Carry torque from a joint shaft into a hollow wheel spindle; the wheel's weight rests on the spindle, not on this part. Zero is a shoulder inside the spindle; outward is positive.

- From zero outward: bore 20 H7, keyway 6 mm wide and 2.8 mm deep. A circlip sits at +54 mm, with a washer outside it. An M6 × 16 screw through the washer pulls the part against the shoulder.
- From zero inward: bore 27 mm, down to the spindle's end at −23.5 mm.
- Beyond that: a yoke with a keyed 20 mm bore 50 mm long, held by an M6 screw. It must not rub on the spindle.
- Keys: 6 × 6 × 45 mm at both ends.
- Torque: 140 N m, reversing.
- It must come out for repair. 200 a year.

Torque and key seats decide the steel. A seat 3.5 mm deep leaves 16.5 mm of a 20 mm shaft, where 140 N m gives 159 MPa of shear. Structural steel yields near 200 MPa in shear, which is too close beside a notch with reversing load. Quenched and tempered 42CrMo4 yields at about twice that.

The shaft is 129 mm long, turned from bar. A 25 mm middle, 26.5 mm long, forms both shoulders: one meets the spindle's, the other stops the yoke 3 mm clear of the spindle's end. It passes the 27 mm bore with 1 mm all round.

The hub end is 53.5 mm long, just short of the circlip, so the screw can pull the shaft home. The stub is 49 mm for the yoke. Both are ground, the hub end to a light fit that can be drawn out again, and each has a relief groove at its shoulder.

The stub ends 1 mm short of the yoke's outer face, so that the washer clamps the yoke. A stub exactly as long as the yoke's bore leaves nothing for the screw to draw up: its washer can land on the stub and leave the yoke loose.

The two key seats face the same way and are milled in one set-up. Each end has an M6 thread 16 mm deep.

The part in OpenSCAD (millimetres):

```openscad
// Drive shaft. Its key seats face +x, and +z points outward. The brief's zero, the spindle's shoulder, is at z = 10.

$fn = 96;
eps = 0.01;

LEAD_IN = 0.5;
EDGE = 0.3;
RUN_OUT_W = 1.5;  // relief at a shoulder that a sharp bore or a grinding wheel meets
RUN_OUT_DEPTH = 0.3;
HUB_BORE = 20;
KEY_W = 6;
RELIEF_AT = 10;
SHAFT_END_AT = 63.5;
SHAFT_D = 25;
STUB_AT = -16.5;
STUB_LENGTH = 49;  // the stub is 1 shorter than the yoke's bore, so that the washer clamps the yoke
STUB_TIGHT = 0.01;
SHAFT_TIGHT = 0.003;  // j6 in the spindle, whose bore closes by 0.006 under its pressed-on bearings
KEY_LENGTH = 45;  // P9 seats, DIN 6885
KEY_SEAT_W = KEY_W - 0.02;
KEY_SEAT_DEPTH = 3.5;
KEY_MARGIN = 2.5;
SHAFT_THREAD = 6;
SHAFT_PITCH = 1;
SHAFT_THREAD_DEPTH = 16;
SHAFT_DRILL_DEPTH = 21;
SHAFT_TAIL_AT = STUB_AT - STUB_LENGTH;
KEYS_AT = [SHAFT_END_AT - KEY_MARGIN - KEY_LENGTH / 2, STUB_AT - KEY_MARGIN - KEY_LENGTH / 2];  // the stub's seat keeps clear of the relief groove

end = (HUB_BORE + SHAFT_TIGHT) / 2;
middle = SHAFT_D / 2;
stub = (HUB_BORE + STUB_TIGHT) / 2;

// Half section of the relief groove under a shoulder.
module run_out(radius, shoulder) {
    translate([radius - RUN_OUT_DEPTH, shoulder - RUN_OUT_W])
        square([RUN_OUT_DEPTH + 1, RUN_OUT_W]);
}

// Half section of a blind tapped hole that goes from z = 0 toward +z.
module tapped_hole(thread, pitch, depth, drilled) {
    core = (thread - pitch) / 2;
    polygon([
        [0, -eps], [thread / 2, -eps], [thread / 2, depth],
        [core, depth], [core, drilled], [0, drilled + core * tan(20)]
    ]);
}

module shaft_hole() {
    tapped_hole(SHAFT_THREAD, SHAFT_PITCH, SHAFT_THREAD_DEPTH, SHAFT_DRILL_DEPTH);
}

module half_section() {
    difference() {
        polygon([
            [0, SHAFT_END_AT],
            [end - LEAD_IN, SHAFT_END_AT], [end, SHAFT_END_AT - LEAD_IN],
            [end, RELIEF_AT],
            [middle - EDGE, RELIEF_AT], [middle, RELIEF_AT - EDGE],
            [middle, STUB_AT + EDGE], [middle - EDGE, STUB_AT],
            [stub, STUB_AT],
            [stub, SHAFT_TAIL_AT + LEAD_IN], [stub - LEAD_IN, SHAFT_TAIL_AT],
            [0, SHAFT_TAIL_AT]
        ]);
        run_out(end, RELIEF_AT + RUN_OUT_W);
        run_out(stub, STUB_AT);
        translate([0, SHAFT_END_AT]) mirror([0, 1]) shaft_hole();
        translate([0, SHAFT_TAIL_AT]) shaft_hole();
    }
}

module key_seat() {
    rotate([0, 90, 0])
        linear_extrude(KEY_W)
            hull()
                for (side = [-1, 1])
                    translate([side * (KEY_LENGTH - KEY_SEAT_W) / 2, 0])
                        circle(d = KEY_SEAT_W);
}

difference() {
    rotate_extrude() half_section();
    for (at = KEYS_AT)
        translate([HUB_BORE / 2 - KEY_SEAT_DEPTH, 0, at]) key_seat();
}
```
